Floor of a flow switch's case, 30,000 a year. Datum: centre of the underside; x across the pipe, y upstream, z up; mm.

- Neck below: four countersunk M5 × 16 on a 35 square; its 19.8 seal retainer pushes up with 900 N.
- Pivot pin: 3 × 24 along x, axis at z 1.5, pushed up with 90 N. The 6 mm stem swings ±5° along y.
- Conduit: 22.2 entries at (±17, −36.5); locknuts 29 across.
- Timer frame: underside z 17.5, M3 screws at (±10, 3), 3.2 locating holes at (±23, −2.5). Two 1.6 ribs at x ±14.75, y −17.75 to 17.75, hang to z 13.5; the timer's round front, 45 across, y 16.5 to 37, hangs to z 7.
- Return spring: 10 outside, along y at z 11. Its adjuster sits at (0, −28.3), z 10.1, on an M2.5 screw; pull 55 N.
- Cover: inside 69.5 × 111, and 63.5 × 102.5 above z 4; M4 screws at (0, ±45.5) clamp at z 16. A 3 mm foam seal is pressed to 2 round the edge.

Mains wires enter here: provide an M4 earth point, and keep them off the spring.

So many posts on one floor call for a die casting; A380 also earths the case, provided the cover is left bare where it meets the posts. All threads are tapped from above in one set-up.

The floor is 4 mm thick, stepping down to a 2 mm ledge of 68.5 × 110 mm for the foam seal. The pin lies in a groove open at the underside, so the retainer below traps it and no fastener is needed. A mound rises to z 5.5 and leaves about 2.5 mm of metal over the pin. The slot through it is 6.3 mm wide at its narrowest and guides the stem sideways.

Drafted posts rise to each neighbour's height. Two end in 2.7 mm pegs that place the frame before its screws go in. The adjuster's post is longer along the spring's pull, 6.5 × 5 mm.

Two fences, 1.8 mm thick, stand 7 mm either side of the spring's line, keep wires off it and help bear the frame. The countersinks sit 0.2 mm deep, so the heads lie below the locknuts.

CAD program (FreeCAD, mm):

```python
"""Base."""

from math import radians, sin, sqrt, tan
import FreeCAD as App
import Part
from FreeCAD import Vector

PIPE_Z = 53.5
NECK_Z = 73.6
BOSS_GRID = (35, 35, 2, 2)
NECK_GAP = 0.4
BOSS_HOLE = 5.5
LEAN = 5  # the stem's top leans downstream at rest, and as far upstream in alarm
STEM_D = 6
HOOK_Z = 9.5
HOOK_D = 4.6
PIN_D = 3
PIN_L = 24
BAND_H = 21
CORNER_R = 8
CHANNEL_Y = 45.5
WALL, SINK = 2, 3  # the cover's wall, and how deep its screws are sunk in it
BASE, BASE_R, LEDGE_T = (68.5, 110), 2, 2
TABLE, BASE_T, MOUND_D, MOUND_H = (62.5, 101), 4, 31, 5.5
CONDUIT_D, CONDUITS = 22.2, [(-17, -36.5), (17, -36.5)]  # for short 1/2 in conduit elbows, turned outward, with locknuts of 29 across (NEMA FB 1)
SUNK_D, SUNK_DEPTH = 11.2, 0.2  # the ISO 10642 heads lie below the locknuts' seats
MOUNTS, MOUNT_TAP, PEGS = [(-10, 3), (10, 3)], 7, [(-23, -2.5), (23, -2.5)]
EARTH = (22, 41)
EARTH_H = 13
EARTH_TAP = 9
POST_H, POST_TAP = BAND_H - SINK - WALL, 9.5
ANCHOR_D, ANCHOR_L, ANCHOR_TAP = 5, 6.5, 6
FENCE_X, FENCE_Y, FENCE_T = 7, (-23, -4), 1.8
RETURN_SPRING, RETURN_L = (1.4, 10, 8.5, 27), 33.8  # wire, outside, active coils, free length; then the length at rest, where it pulls 42 N (55 N in alarm, at the tightest setting)
BARREL_D = 5.2
BARREL_H = 1.8
LEVER = 28
ROOT_R = 0.5
FLOOR_Z = -12
FLOOR_T = 2
SIDES, CENTRE = (-1, 1), [(0, 0)]
TILT = radians(LEAN)
BASE_Z = PIPE_Z + NECK_Z + NECK_GAP
PIVOT_Z = BASE_Z + PIN_D / 2
AXIS_Z, SPRING_Z = PIVOT_Z + LEVER, PIVOT_Z + HOOK_Z
MOUNT_H = AXIS_Z + FLOOR_Z - BASE_Z
SPRING_Y = (HOOK_D + RETURN_SPRING[0]) / 2 - HOOK_Z * sin(TILT)
ANCHOR, ANCHOR_H = (0, SPRING_Y - RETURN_L + (BARREL_D + RETURN_SPRING[0]) / 2), SPRING_Z - BASE_Z - BARREL_H / 2
COVER_SCREWS = [(0, s * CHANNEL_Y) for s in SIDES]


def posts(places, d, start, end, draft=0):
    """Round posts or holes of diameter d at the height end, which widen toward start by their draft."""
    height = abs(end - start)
    foot = Vector(0, 0, min(start, end))
    if draft:
        wide = d / 2 + height * tan(radians(draft))
        radii = (wide, d / 2) if start < end else (d / 2, wide)
        post = Part.makeCone(*radii, height, foot)
    else:
        post = Part.makeCylinder(d / 2, height, foot)
    return [post.translated(Vector(x, y, 0)) for x, y in places]


def outline(centres, r, z):
    """Arcs of radius r round these centres, counterclockwise from +x, joined by their tangents."""
    step = 360 / len(centres)
    arcs = [
        Part.makeCircle(r, Vector(x, y, z), Vector(0, 0, 1), i * step, (i + 1) * step)
        for i, (x, y) in enumerate(centres)
    ]
    edges = []
    for arc, following in zip(arcs, arcs[1:] + arcs[:1]):
        edges += [
            arc,
            Part.makeLine(arc.valueAt(arc.LastParameter), following.valueAt(following.FirstParameter)),
        ]
    return Part.Wire(edges)


def drafted(centres, r, z, height, draft):
    """An upright solid on such an outline, which narrows upward by its draft."""
    top_r = r - height * tan(radians(draft))
    return Part.makeLoft([outline(centres, r, z), outline(centres, top_r, z + height)], True, True)


def slots(places, length, d, start, end, draft):
    """Upright slot shapes along y, of this size at the height end, which widen down to start by their draft."""
    reach = (length - d) / 2
    r = d / 2 + (end - start) * tan(radians(draft))
    slot = drafted([(0, reach), (0, -reach)], r, start, end - start, draft)
    return [slot.translated(Vector(x, y, 0)) for x, y in places]


def tapped(part, places, top, d, pitch, depth):
    """Blind tapped holes, drilled two pitches deeper than the thread."""
    return part.cut(posts(places, d, top, top - depth)).cut(posts(places, d - pitch, top, top - depth - 2 * pitch))


def level(part, z):
    return [
        face
        for face in part.Faces
        if isinstance(face.Surface, Part.Plane)
        and abs(face.Surface.Axis.z) > 0.999
        and abs(face.CenterOfMass.z - z) < 0.01
    ]


def roots(part, *heights):
    """The edges where bosses and ribs rise from the level faces at these heights."""
    return [
        edge
        for z in heights
        for face in level(part, z)
        for wire in face.Wires
        if not wire.isSame(face.OuterWire)
        for edge in wire.Edges
    ]


def plate(size, r, z, thickness, draft):
    """A plate with rounded corners and drafted sides."""
    x, y = size[0] / 2 - r, size[1] / 2 - r
    return drafted([(x, y), (-x, y), (-x, -y), (x, -y)], r, z, thickness, draft)


def lobe(base, big, small, reach):
    """A circle at the base point and a smaller one above it, with their tangents, in a plane across x."""
    s = (big - small) / reach
    c = sqrt(1 - s * s)
    low = [base + Vector(0, side * big * c, big * s) for side in SIDES]
    high = [base + Vector(0, side * small * c, reach + small * s) for side in SIDES]
    return Part.Face(
        Part.Wire(
            [
                Part.makeLine(low[0], high[0]),
                Part.Arc(high[0], base + Vector(0, 0, reach + small), high[1]).toShape(),
                Part.makeLine(high[1], low[1]),
                Part.Arc(low[1], base + Vector(0, 0, -big), low[0]).toShape(),
            ]
        )
    )


def base_casting():
    # the spring's hook lies on this post, round the adjuster
    anchor = (0, ANCHOR[1] - (ANCHOR_L - ANCHOR_D) / 2)
    p = plate(BASE, BASE_R, 0, LEDGE_T, 3).fuse(
        [plate(TABLE, CORNER_R - WALL, LEDGE_T, BASE_T - LEDGE_T, 4)]
        + posts(CENTRE, MOUND_D, BASE_T, MOUND_H, 45)
        + posts(MOUNTS, 7, BASE_T, MOUNT_H, 2)
        + posts(PEGS, 5, BASE_T, MOUNT_H, 2)
        + posts(PEGS, 2.7, MOUNT_H, MOUNT_H + FLOOR_T - 0.2, 3)
        + posts([EARTH], 9, BASE_T, EARTH_H, 2)
        + slots([anchor], ANCHOR_L, ANCHOR_D, BASE_T, ANCHOR_H, 2)
    ).removeSplitter()
    p = p.makeFillet(0.8, roots(p, LEDGE_T, BASE_T, MOUND_H))

    p = p.fuse(posts(COVER_SCREWS, 8, BASE_T, POST_H, 1.5)).removeSplitter()
    p = p.makeFillet(
        ROOT_R,
        [
            edge
            for edge in roots(p, BASE_T)
            if abs(edge.CenterOfMass.x) < 5 and abs(edge.CenterOfMass.y) > CHANNEL_Y - 5
        ],
    )

    # fences keep wires off the return spring, and bear the frame
    fences = [(s * FENCE_X, sum(FENCE_Y) / 2) for s in SIDES]
    p = p.fuse(slots(fences, FENCE_Y[1] - FENCE_Y[0], FENCE_T, BASE_T, MOUNT_H, 1.5)).removeSplitter()
    # the fences' roots and the mound's whole rim
    edges = [
        edge
        for edge in p.Edges
        if isinstance(edge.Curve, Part.Circle)
        and abs(edge.Curve.Radius - MOUND_D / 2) < 0.01
        and abs(edge.Curve.Center.z - MOUND_H) < 0.01
    ]
    for x, _ in fences:
        box = App.BoundBox(
            x - FENCE_T, FENCE_Y[0] - FENCE_T, BASE_T - 0.1,
            x + FENCE_T, FENCE_Y[1] + FENCE_T, MOUND_H + 0.1,
        )
        edges += [edge for edge in p.Edges if box.isInside(edge.CenterOfMass)]
    p = p.makeFillet(ROOT_R, edges)

    # the pivot pin's seat
    half = PIN_L / 2 + 0.2
    seat = lobe(Vector(-half, 0, -PIN_D / 2), PIN_D / 2 + 0.25, PIN_D / 2 + 0.05, PIN_D)
    p = p.cut(seat.extrude(Vector(2 * half, 0, 0)))
    # the slot guides the stem sideways
    p = p.cut(slots(CENTRE, 10, STEM_D + 0.3, 0, MOUND_H, 3))
    dx, dy, columns, rows = BOSS_GRID
    bosses = [
        ((i - (columns - 1) / 2) * dx, (j - (rows - 1) / 2) * dy)
        for i in range(columns)
        for j in range(rows)
    ]
    return (
        p.cut(posts(CONDUITS, CONDUIT_D, BASE_T, 0, 3))
        .cut(posts(bosses, BOSS_HOLE, BASE_T, 0, 3))
        .cut(posts(bosses, 5, BASE_T, BASE_T - SUNK_DEPTH - (SUNK_D - 5) / 2, 45))
    )


p = base_casting()
p = tapped(p, COVER_SCREWS, POST_H, 4, 0.7, POST_TAP)
p = tapped(p, [EARTH], EARTH_H, 4, 0.7, EARTH_TAP)
p = tapped(p, MOUNTS, MOUNT_H, 3, 0.5, MOUNT_TAP)
p = tapped(p, [ANCHOR], ANCHOR_H, 2.5, 0.45, ANCHOR_TAP)

result = p
Part.show(result)
```
